This is the floor of the bay under a utility vehicle's bonnet. It carries control gear. Datum: the middle of the bay, x to the right, y forward.

- Support: two steel cross members with inner edges at y = ±165, each 60 wide. Suspension towers limit it to x = ±330.
- Three pedal and gear actuators are anchored on welded lugs at y = 10, x = -230, -120 and -30, each a pair 31 mm wide overall and 24 mm long. Each pulls up to 1,500 N, 27 mm above the deck. Two wire anchors are welded on at y = -129, x = -90 and 0.
- Junction box: M5 screws at (75, 25) and (225, 25). Motor driver: M5 at (-225, 95) and (-35, 95). Horn: one M8 at (35, 145).
- Leads and wires pass at (215, -130), (110, -130), (-90, -36), (0, -36) and (150, 130), in grommets for 32 mm holes in 2.5 or 3 mm sheet.

Spray comes up from below. Ten a year.

Everything here is a hole pattern plus three sideways pulls, so a flat laser-cut plate welded to both members is enough, except under the actuators' lugs, where it needs a bar. It is 3 mm S235, 550 x 370 mm. That laps each member by 20 mm and stays 55 mm clear of each tower.

The pulls run along the plate, which hardly notices them. Their height matters more: 3 x 1,500 N x 27 mm is 122 N m, and half goes to each side of the lugs. Averaged over the full width this is about 74 MPa. It is far higher right at the lugs, so I keep to the thicker of the two sheets that the grommets allow, but that alone does not suffice. Straight on the sheet, each pair of lugs would bring 40.5 N m onto its 31 x 24 mm, much like a stiff disc of 15 mm radius, and the sheet around it would see about 0.95 x 40,500 / (15 x 3²) = 285 MPa. S235 yields at 235.

So the deck has a flat S235 bar, 35 x 8 mm and 300 long, welded all round on top from x = -260 to 40 and y = -2 to 33. It ends flush with the rear of the lugs, because the actuators' housings begin 4 mm behind it and hang to 5 mm above the deck. The lugs stand on the bar. I ask their designer to cut them 8 mm shorter, to 19 mm from hole to foot, so that the pulls stay at their height. Half the moment then spreads over 300 mm of deck, which makes about 135 MPa.

Screw holes are 5.5 and 9 mm, and the five lead holes 32 mm. All are cut in the same pass as the outline.

The model, in FreeCAD, with the bar welded on:

```python
"""Front deck."""

import FreeCAD as App
import Part
from FreeCAD import Vector

WHEELBASE = 1965
FRONT_BOX = (60, 50, 3)
BAY_HALF, BAY_BOTTOM = 195, 710
BAY_TOP = BAY_BOTTOM + FRONT_BOX[1]
DECK_T = 3
DECK_TOP = BAY_TOP + DECK_T
MODULE_EAR = 10
SPEED_X = -30
RANGE_X = -120
WIRE_OFFSET = 30
WIRE_XS = (SPEED_X + WIRE_OFFSET, RANGE_X + WIRE_OFFSET)
WIRE_DROP_Y = 1945
JUNCTION_AT, JUNCTION_SIZE = (150, 1990, DECK_TOP), (130, 100, 55)
DRIVER_AT = (-130, 2060, DECK_TOP)
DRIVER_SIZE = (170, 110, 45)
DECK_PORTS = ((215, 1835), (110, 1835), (WIRE_XS[1], WIRE_DROP_Y - 16), (150, 2095), (WIRE_XS[0], WIRE_DROP_Y - 16))
PORT_D = 32
HORN_AT = (35, 2110)
LUG_BAR, LUG_BAR_AT = (300, 35, 8), (-110, 15.5)  # welded on top under the actuators' lugs, to spread their pulls
CLEAR = {3: 3.4, 4: 4.5, 5: 5.5, 6: 6.6, 8: 9, 10: 11, 12: 13}


def spread(pitch, middle=0):
    return (middle - pitch / 2, middle + pitch / 2)


def plate(thickness, w, h, radius=5, holes=()):
    """A laser-cut plate about its middle plane, with holes (u, v, diameter)."""
    piece = Part.makeBox(w, h, thickness, Vector(-w / 2, -h / 2, -thickness / 2))
    if radius:
        corners = [e for e in piece.Edges if e.BoundBox.ZLength > thickness / 2]
        piece = piece.makeFillet(radius, corners)
    if holes:
        piece = piece.cut([Part.makeCylinder(d / 2, thickness + 2, Vector(u, v, -thickness / 2 - 1)) for u, v, d in holes])
    return piece


def ears(at, size):
    """Where a cased electrical unit is screwed down."""
    return [(x, at[1]) for x in spread(size[0] + 2 * MODULE_EAR, at[0])]


def deck_ears():
    return ears(JUNCTION_AT, JUNCTION_SIZE) + ears(DRIVER_AT, DRIVER_SIZE)


screws = [(x, y - WHEELBASE, CLEAR[5]) for x, y in deck_ears()] + [(HORN_AT[0], HORN_AT[1] - WHEELBASE, CLEAR[8])]

deck = plate(DECK_T, 550, 2 * BAY_HALF - 20, holes=screws + [(x, y - WHEELBASE, PORT_D) for x, y in DECK_PORTS])
bar = plate(LUG_BAR[2], *LUG_BAR[:2], radius=0).translated(Vector(*LUG_BAR_AT, (DECK_T + LUG_BAR[2]) / 2))

result = deck.fuse(bar).removeSplitter()
Part.show(result)
```
